In a dosing pump, a screw moves a plunger up and down by 40 mm; this piece joins the two. Places are given as (x, y) in mm: x from the panel behind, y from the pump's middle.

- Screw nut at (24, 0): its body, 10 mm across, goes 11 mm down into the piece from above; its flange takes two M3 screws at y ±8.
- A fixed stainless rod, 5.96 mm across, at (24, 21) stops the piece from turning.
- The plunger stands on top at (50, 0), held by an M3 screw from below.
- An inductive switch, 5 mm across, looks down at (24, −19) and must see metal at the top of the stroke.
- Free height beside the nut is 17.5 mm, the plunger screw's head included.
- Load on the plunger: 20 N in use, 150 N if the motor stalls.
- No oil near the liquid; 200 a year.

The plunger pushes 26 mm to one side of the screw, so the piece wants to tilt. A long guide limits that, and the free height decides how long: 14 mm, with 3 mm left for the screw head below.

I mill it from brass, which slides on the stainless rod without a bush or oil, and which the switch can see. The rod's bore is reamed to 6 mm, leaving 0.04 mm of play.

The block is 45 x 52 mm. It runs from x 12 to 57, which clears the panel and surrounds the plunger's foot. In y it runs from −24, to cover the whole face of the switch, to +28, for 4 mm of wall outside the rod.

The nut's body gets a 10.2 mm bore, and its two M3 screws are tapped straight into the brass. Strength is ample: at a stall, 150 x 26 N mm on the section through the nut gives about 4 MPa.

The model, in OpenSCAD:

```openscad
// Pump carriage.

$fn = 96;

NUT_BOLTS = 8;
PUMP_SCREW_X = 24;
PLUNGER_X = 50;
PUMP_ROD_Y = 21;
PUMP_CARRIAGE_T = 14;
CLEAR_3 = 3.4;

PUMP_SCREW_AT = [PUMP_SCREW_X, 0];
PLUNGER_AT = [PLUNGER_X, 0];
PUMP_ROD_AT = [PUMP_SCREW_X, PUMP_ROD_Y];

t = PUMP_CARRIAGE_T;
eps = 0.01;

// A box between two corners.
module block(x0, x1, y0, y1, z0, z1) {
    translate([x0, y0, z0])
        cube([x1 - x0, y1 - y0, z1 - z0]);
}

module hole(d, c0, c1, at = [0, 0]) {
    translate([at[0], at[1], c0 - eps])
        cylinder(d = d, h = c1 - c0 + 2 * eps);
}

// Takes the flanged nut of a Tr8 screw.
module nut_seat(t, at) {
    hole(10.2, 0, t, at);
    for (y = [-NUT_BOLTS, NUT_BOLTS])
        hole(3, 0, t, at + [0, y]);
}

difference() {
    block(PUMP_SCREW_X - 12, PLUNGER_X + 7, -24, 28, 0, t);
    nut_seat(t, PUMP_SCREW_AT);
    hole(6, 0, t, PUMP_ROD_AT);
    hole(CLEAR_3, 0, t, PLUNGER_AT);
}
```
